This block holds the liquid in a small absorbance cell; we need 3,000 a year. It is 45 mm high, and heights count from its base.

Flat strips 1.25 mm thick cover its front and back, making a body 12.5 mm square. Those in the beam are clear quartz glass, 4.6 mm high, centred at 15 mm. No sealant may touch the sample.

Light crosses 10 ± 0.02 mm of liquid through an upright opening of at least 5 mm²; none may pass round it. At most 100 µL must cover the opening, without bubbles. A pipette tip, Ø0.9 mm and 1.1 mm wider per 10 mm, must reach the bottom from above.

A plug closes the top. Its three soft lips, Ø9.25 to 9.4 mm, sit 2.4 to 5.4 mm below the top face, need 0.08 to 0.25 mm of squeeze, and press with 30 N each. Its shank is 7 mm long. Rinsing is with 70% ethanol.

Black quartz glass masks the beam round the opening and can be fused to the clear strips without glue. The block is 10 mm thick, so its two lapped faces alone set the path.

The chamber is cut straight through, 1.6 mm wide and 4 mm high: 6.4 mm² of opening, 64 µL, and room for a tip that is 1.3 mm wide near the top. Its roof rises at 15 degrees from both faces, so air runs to a Ø3 mm throat. Filled to the throat's top it holds 84 µL.

A 45-degree funnel guides the tip from a Ø8.5 mm bore. From the mouth to the throat the passage narrows downward, so it can be diamond-drilled and ground from above.

The plug's seat is Ø9.15 mm with a lead-in to Ø9.8 mm, which keeps the whole mouth inside the 10 mm block. The wall there is only 0.425 mm, so the seat is ground after the strips are fused on to back it.

CAD program (CadQuery, mm):

```python
"""Core. Black block whose thickness is the light path; it masks the beam round the chamber."""

from math import radians, tan
import cadquery as cq

SIDE, HEIGHT = 12.5, 45  # standard cuvette, for a holder of 12.65 to 13
PATH = 10
BEAM_Z = 15  # standard centre height above the holder's floor
CHAMBER_W, CHAMBER_H = 1.6, 4  # the aperture; 64 uL lie in the beam, and the charge is 85 uL
ROOF_SLOPE = 15  # degrees; the roof rises from each window to the throat and leads air out of the beam
BEVEL = 0.35
FOOT_BEVEL = 0.2
MOUTH_D, MOUTH_BEVEL = 9.8, 0.2
LEAD_ANGLE = 15  # degrees; with the bevel it makes a lead-in 0.67 deep
SEAT_D, SEAT_H = 9.15, 7.5  # 0.1 to 0.25 under the stopper's lips
BORE_D = 8.5  # left as drilled below the seat
THROAT_D, THROAT_H = 3, 2  # passes a 200 uL pipette tip with air beside it
DRILL_POINT = 118  # the throat ends in this cone, which drains into the chamber
FLOOR_Z, ROOF_Z = BEAM_Z - CHAMBER_H / 2, BEAM_Z + CHAMBER_H / 2
RIDGE_Z = ROOF_Z + PATH / 2 * tan(radians(ROOF_SLOPE))
POINT_Z = ROOF_Z - THROAT_D / 2 / tan(radians(DRILL_POINT / 2))
FUNNEL_Z = ROOF_Z + THROAT_H
BORE_Z = FUNNEL_Z + (BORE_D - THROAT_D) / 2
SEAT_Z = HEIGHT - SEAT_H
LEAD_R = MOUTH_D / 2 - MOUTH_BEVEL
LEAD_Z = HEIGHT - MOUTH_BEVEL - (LEAD_R - SEAT_D / 2) / tan(radians(LEAD_ANGLE))
FUNNEL = [(THROAT_D / 2, ROOF_Z), (THROAT_D / 2, FUNNEL_Z), (BORE_D / 2, BORE_Z)]  # guides the tip
SEAT = [(BORE_D / 2, SEAT_Z - (SEAT_D - BORE_D) / 2), (SEAT_D / 2, SEAT_Z), (SEAT_D / 2, LEAD_Z),
        (LEAD_R, HEIGHT - MOUTH_BEVEL), (MOUTH_D / 2, HEIGHT)]

core = (
    cq.Workplane("XY")
    .box(SIDE, PATH, HEIGHT, centered=(True, True, False))
    .edges("|Y and >Z").chamfer(BEVEL)
    .edges("|Y and <Z").chamfer(FOOT_BEVEL)
)

chamber = (
    cq.Workplane("YZ")
    .polyline([(-PATH / 2, FLOOR_Z), (PATH / 2, FLOOR_Z), (PATH / 2, ROOF_Z), (0, RIDGE_Z), (-PATH / 2, ROOF_Z)])
    .close()
    .extrude(CHAMBER_W / 2, both=True)
)

# throat, funnel, bore, stopper seat and lead-in
bore = (
    cq.Workplane("XZ")
    .polyline([(0, POINT_Z), *FUNNEL, *SEAT, (0, HEIGHT)])
    .close()
    .revolve(360, (0, 0), (0, 1))
)

result = core.cut(chamber).cut(bore)
```
